Carries load from an exoskeleton's left leg into an uncut trainer, size EU 43.

- Datum: the plate's underside at the foot's middle, below the ankle.
- The shoe is about 275 mm long inside, 78 mm wide at the heel and 96 mm at the ball; its middle lies 4 mm outboard.
- Its collar dips to 38 mm height between 36 mm behind and 32 mm ahead of the datum.
- An ankle bracket has its flat face 41 mm outboard, from 39 to 61 mm high. Its three M5 threads are at 50 mm height, 13 mm behind, 3 mm ahead and 19 mm ahead.
- The ankle lies against padding on the inner side; nothing may stand proud there.
- A sensor film is glued underneath.
- Load: 1,050 N at the foot's middle, 2.5 times that in a stumble.
- Sweat. 100 a year.

Everything must fit between foot and shoe, so the piece is thin sheet: a sole plate with one upright stirrup, laser-cut and bent once at 8 mm inner radius.

Just below the bracket the stirrup is 50 mm wide, to pass the collar's dip. The load acts 38.5 mm from its middle: 40.4 Nm on 50 × 5² / 6 = 208 mm³, or 194 MPa, and 485 MPa in a stumble. Stainless 420, hardened after bending, yields near 1,300 MPa. It resists sweat only fairly well: after hardening it must be descaled, polished and passivated, and in use it must be looked over for pits, since salt can still start them. At 3 mm the stumble would reach about 1,380 MPa. The plain strip would do at 4 mm, with 770 MPa, but the row of screws above it needs more, so I take 5 mm.

Below the collar the front edge slopes out, to 64 mm of width at the bend.

The plate is 205 mm long, 54 mm wide at the heel and 64 mm at the ball. It ends well short of the shoe's toe.

Three countersinks on the inner side take the M5 heads flush. That row is weaker than the plain strip, and sets the sheet's thickness. The load pulls the stirrup off the bracket below the screws, so the row takes the full 101 Nm of a stumble. Holes and cones leave it a section modulus of 95 mm³ at the inner face and 116 mm³ at the outer: 1,060 and 870 MPa. In 4 mm sheet they would leave 59 and 74 mm³, and the row would yield, at 1,740 and 1,390 MPa. At 5 mm it still needs a proof load.

The bracket fixes the stirrup's outer face 41 mm outboard, so the thickness grows inward. Under the foot, the plate with its 2 mm of film and sole needs a foam filler 7 mm thick round it, 1 mm more than with 4 mm sheet, so that the foot feels no step. I ask this of the filler's designer.

The part in CadQuery (millimetres):

```python
"""Left foot plate."""

import math
import cadquery as cq

TILT_HEIGHT = 50
KEEL = (-17, 23)
BRACKET_HEIGHT = 22
EAR_PLAY = 0.1
BRACKET_SCREWS = (-16, 0, 16)
FOOT_THICK, FOOT_HEEL, FOOT_BALL, FOOT_SIDE = 5, (-28, 27), (118, 32), 26  # the row of countersinks needs this thickness; x and radius of each end
FOOT_BEND, FOOT_NECK, STIRRUP_SPAN = 8, 2, (-22, 28, 42)  # rear edge; front edge at the top, where the shoe's collar dips, and at the bend

EAR_FACES = (KEEL[0], KEEL[1] + EAR_PLAY)
BRACKET_AT = sum(EAR_FACES) / 2
STIRRUP_IN, STIRRUP_TOP = FOOT_SIDE + FOOT_NECK + FOOT_BEND, TILT_HEIGHT + BRACKET_HEIGHT / 2  # its inner face from the foot's middle, and its height


def sole():
    (heel, r0), (ball, r1) = FOOT_HEEL, FOOT_BALL
    return (
        cq.Workplane("XY")
        .moveTo(heel, FOOT_SIDE - 2 * r0)
        .threePointArc((heel - r0, FOOT_SIDE - r0), (heel, FOOT_SIDE))
        .lineTo(ball, FOOT_SIDE)
        .threePointArc((ball + r1, FOOT_SIDE - r1), (ball, FOOT_SIDE - 2 * r1))
        .close()
        .extrude(FOOT_THICK)
    )


def stirrup_edge(low):
    """Its outline from this height upward, as x and height."""
    rear, front, root = STIRRUP_SPAN
    return [(rear, low), (rear, STIRRUP_TOP), (front, STIRRUP_TOP), (front, STIRRUP_TOP - BRACKET_HEIGHT), (root, FOOT_THICK + 2 * FOOT_BEND), (root, low)]


STIRRUP_HOLE, STIRRUP_SINK = 6, 11.3  # for M5 countersunk screws

rear, _, root = STIRRUP_SPAN
out = FOOT_SIDE + FOOT_NECK  # where the bend begins
bend_top = FOOT_THICK + FOOT_BEND

# The plate under the foot, with the neck that leads to the bend
neck = cq.Workplane("XY").moveTo(rear, 0).lineTo(root, 0).lineTo(root, out).lineTo(rear, out).close().extrude(FOOT_THICK)
plate = (
    sole()
    .union(neck)
    .edges("|Z")
    .edges(cq.selectors.BoxSelector((rear - 1, FOOT_SIDE - 1, -1), (root + 1, FOOT_SIDE + 1, FOOT_THICK + 1)))
    .fillet(FOOT_NECK - 0.5)
)

# The bend
s = math.sqrt(0.5)
bend = (
    cq.Workplane("YZ", origin=(rear, 0, 0))
    .moveTo(out, 0)
    .threePointArc((out + bend_top * s, bend_top - bend_top * s), (out + bend_top, bend_top))
    .lineTo(out + FOOT_BEND, bend_top)
    .threePointArc((out + FOOT_BEND * s, bend_top - FOOT_BEND * s), (out, FOOT_THICK))
    .close()
    .extrude(root - rear)
)

# The stirrup
stirrup = (
    cq.Workplane("XZ", origin=(0, STIRRUP_IN + FOOT_THICK, 0))
    .polyline(stirrup_edge(bend_top))
    .close()
    .extrude(FOOT_THICK)
    .edges("|Y and (not <Z)")
    .fillet(5)
)

plate = plate.union(bend).union(stirrup)

# Screw holes, sunk into the stirrup's inner face about its middle screw
result = (
    plate
    .copyWorkplane(cq.Workplane("XZ", origin=(BRACKET_AT, STIRRUP_IN, TILT_HEIGHT)))
    .pushPoints([(x, 0) for x in BRACKET_SCREWS])
    .cskHole(STIRRUP_HOLE, STIRRUP_SINK, 90)
)
```
